- Covers an air opening in the side of a control case. It lets cooling air through and keeps rain out.
- The wall is 2 mm steel with a 116 mm round hole. The hole's centre is 75 mm from the wall's nearest edges.
- Four 2.9 × 9.5 mm tapping screws come from inside, on a 126 mm square.
- On one of the two walls, four fan screws have heads outside, 7 mm across and 4 mm high, on a 105 mm square. The same part must fit both walls.
- It holds a round filter mat, 123 mm across and 5 mm thick, against the wall.
- Outdoors, in sun and driving rain.
- 40 a year, without paying for a mould.

Slanted slats with screw bosses and a filter seat would normally be moulded. At 40 a year without a mould, printing in black PA12 powder makes them in one piece, and the slats need no supports.

The frame is 140 mm square and 10 mm thick. Nine slats cross a 108 × 101 mm opening. Each rises 9 mm from front to back and overlaps the next by about 0.4 mm, so level rain meets a slat and runs out again. The top slat has no next one and ends 51.4 mm above the centre, so an opening that reached 52 mm, as it does below, would leave a 0.6 mm slit for level rain straight to the mat. The opening's top edge therefore lies at 49 mm, and the slat runs into the frame. The two upper fan screw pockets cut into that slat from behind, and 1.1 mm of plastic stays over them; an edge at 50 mm would leave only 0.5 mm. Air passes through gaps of about 4.7 mm.

Behind the slats a round recess, 124 mm across and 4 mm deep, squeezes the 5 mm mat against the wall. Four 8 mm pockets, 4.5 mm deep, clear the fan screws' heads and stay empty on the other wall. The tapping screws bite 7.5 mm into blind 2.3 mm holes, so the front has no openings round them.

CAD program (build123d, mm):

```python
"""Grille."""

from collections import namedtuple
from math import radians, sin, tan
from build123d import *

UP, DOWN = (0, 0, 1), (0, 0, -1)
Drilling = namedtuple("Drilling", "at along d depth through thread thread_depth sink counterbore reamed")


def drilled(d, points, depth, along=DOWN, through=True, sink=0, counterbore=None, reamed=False):
    return [Drilling(Vector(p), Vector(along), d, depth, through, 0, 0, sink, counterbore, reamed) for p in points]


def corners(x, y, z=0, about=(0, 0)):
    return [(about[0] + i * x, about[1] + j * y, z) for i in (-1, 1) for j in (-1, 1)]


GRILLE = 140
GRILLE_T = 10
GRILLE_OPEN = (108, 104)
GRILLE_LIP = 3  # the frame hangs this far into the opening's top and closes the slit over the top slat
GRILLE_SLATS = 9
FAN_SCREWS = corners(52.5, 52.5)
GRILLE_SCREWS = corners(63, 63)
FILTER_R = 62
FILTER_T = 4
STANDING = (Align.CENTER, Align.CENTER, Align.MIN)


def outline(points):
    """The face inside a list of corners."""
    ends = []
    for k, p in enumerate(points):
        here, size = Vector(p[:2]), p[2] if len(p) > 2 else 0
        back, on = ((Vector(q[:2]) - here).normalized() for q in (points[k - 1], points[(k + 1) % len(points)]))
        half = radians(back.get_angle(on)) / 2
        leg = size / tan(half) if size > 0 else -size
        crown = here + (back + on).normalized() * (size / sin(half) - size) if size > 0 else None
        ends.append((here + back * leg, crown, here + on * leg))
    edges = []
    for (start, crown, end), following in zip(ends, ends[1:] + ends[:1]):
        if start != end:
            edges.append(Edge.make_line(start, end) if crown is None else Edge.make_three_point_arc(start, crown, end))
        edges.append(Edge.make_line(end, following[0]))
    face = Face(Wire(edges))
    return face if face.normal_at().Z > 0 else -face


def rod(r, z0, z1, at=(0, 0), mode=Mode.ADD):
    with Locations((at[0], at[1], z0)):
        Cylinder(r, z1 - z0, align=STANDING, mode=mode)


def block(length, width, z0, z1, at=(0, 0), corner=0, mode=Mode.ADD):
    face = outline([(at[0] + i * length / 2, at[1] + k * width / 2, corner) for i, k in ((-1, -1), (1, -1), (1, 1), (-1, 1))])
    extrude(Pos(0, 0, z0) * face, z1 - z0, dir=UP, mode=mode)


def cut_holes(holes):
    tools = []
    for h in holes:
        r = h.d / 2
        if h.thread:
            mouth = [(h.thread / 2, 0), (h.thread / 2, h.thread_depth)] + ([] if h.through else [(r, h.thread_depth), (r, h.depth)])
        elif h.counterbore:
            mouth = [(h.counterbore[0] / 2, 0), (h.counterbore[0] / 2, h.counterbore[1]), (r, h.counterbore[1]), (r, h.depth)]
        else:
            mouth = [(h.sink / 2, 0), (r, h.sink / 2 - r), (r, h.depth)] if h.sink else [(r, 0), (r, h.depth)]
        section = outline([(0, 0), *mouth, (0, h.depth + (0 if h.through else 0.3 * h.d))])
        tools.append(Plane(h.at, z_dir=h.along) * Solid.revolve(Plane.XZ * section, 360, Axis.Z))
    add(tools, mode=Mode.SUBTRACT)


length, height = GRILLE_OPEN
with BuildPart() as grille:
    block(GRILLE, GRILLE, 0, GRILLE_T, corner=6)
    chamfer(grille.edges().group_by(Axis.Z)[-1], 2.5)
    block(length, height - GRILLE_LIP, 0, GRILLE_T, (0, -GRILLE_LIP / 2), mode=Mode.SUBTRACT)
    rod(FILTER_R, 0, FILTER_T, mode=Mode.SUBTRACT)
    # The slats overlap, and shed rain outward.
    for k in range(GRILLE_SLATS):
        y = height * (k / GRILLE_SLATS - 0.5) - 1
        extrude(Plane.YZ * outline([(y, GRILLE_T), (y + 9, FILTER_T), (y + 12, FILTER_T), (y + 3, GRILLE_T)]), length / 2 + 1, both=True)
    with Locations((0, 0, GRILLE_T)), GridLocations(length + 14, height / (2 * GRILLE_SLATS), 2, 2 * GRILLE_SLATS):
        Box(10, 2, 2, mode=Mode.SUBTRACT)
    cut_holes(drilled(2.3, GRILLE_SCREWS, 8, UP) + drilled(8, FAN_SCREWS, 4.5, UP))

result = grille.part
```
